Job: the tube that carries the bristles of a sweeping brush and turns round its own motor.

Datum is the middle of the brush. Twelve polypropylene bristle rings, 46.5 mm wide with a 90.3 mm bore, slide on over one end and sit centrally. Each ring has four notches at 90 degrees, 3.8 mm deep from the core's surface. Two opposite notches, 10.4 mm wide, take drive keys, 10 × 3 mm, which will be welded along the core. The other two, 11 mm wide, are free.

Inside lies a fixed motor, 83 mm in diameter, reaching from 67 to 274 mm. A drive disc centred at 54 mm and a bearing cap at each end fit your bore; each is held by two opposite radial M6 button screws, heads 10.5 mm wide and 3.3 mm high. The hood's ends are at ±313.65 mm.

Peak torque is 30 N m, speed 300 rpm. The motor's heat should get out through the core. Snow and brine; 60 a year.

The rings and the motor leave only a thin shell, so I start from stock tube in 6061 aluminium: 90 mm outside with a 2 mm wall. That leaves 1.5 mm round the motor. A 3 mm wall would leave 0.5 mm, too little for a turning tube. Aluminium also leads the motor's heat outward.

Torque hardly loads it. At 30 N m each of the disc's two screws pushes on the wall with about 340 N, or 28 MPa in the 2 mm edge.

The rings take 558 mm. The core is 592 mm long, so 17 mm stands free at each end. The cap screws sit there at ±286 mm: their heads start at 280.75 mm, and the rings end at 279 mm. That leaves twelve rings 3.5 mm in all. At ±284.5 mm the heads would leave them only 0.5 mm, while 20 degrees of warming alone makes them grow about 0.9 mm more than the tube. I ask the caps' designer to move their threads out by 1.5 mm to match, to 10 mm from the core's ends. The disc's two screws lie under the rings, at 90 degrees to the keys, where their heads fit the free notches.

The tube is sawn to length and cross-drilled with six 6.6 mm holes. Then the keys are welded on. The surface stays bare, as 6061 stands snow and brine with some pitting.

The part in CadQuery (millimetres):

```python
"""Brush core."""

import math
import cadquery as cq

CLEAR = {3: 3.4, 4: 4.5, 5: 5.5, 6: 6.6, 8: 9, 10: 10.5}
CORE_D = 90
CORE_WALL = 2
CORE_HALF = 296
CAP_SCREW_X = 286  # the screws' heads leave the rings 3.5 in all
CAP_ANGLE = 50
DISC_X = 42
DISC_W = 24


def polar(r, angle):
    return r * math.cos(math.radians(angle)), r * math.sin(math.radians(angle))


CORE_SCREWS = [(-CAP_SCREW_X, CAP_ANGLE), (DISC_X + DISC_W / 2, 90), (CAP_SCREW_X, CAP_ANGLE)]

part = (
    cq.Workplane("XY")
    .circle(CORE_D / 2)
    .circle(CORE_D / 2 - CORE_WALL)
    .extrude(CORE_HALF, both=True)
)
for z, angle in CORE_SCREWS:
    across = cq.Plane(origin=(0, 0, z), xDir=(0, 0, 1), normal=(*polar(1, angle), 0))
    part = part.cut(cq.Workplane(across).circle(CLEAR[6] / 2).extrude(CORE_D, both=True))

result = part
```
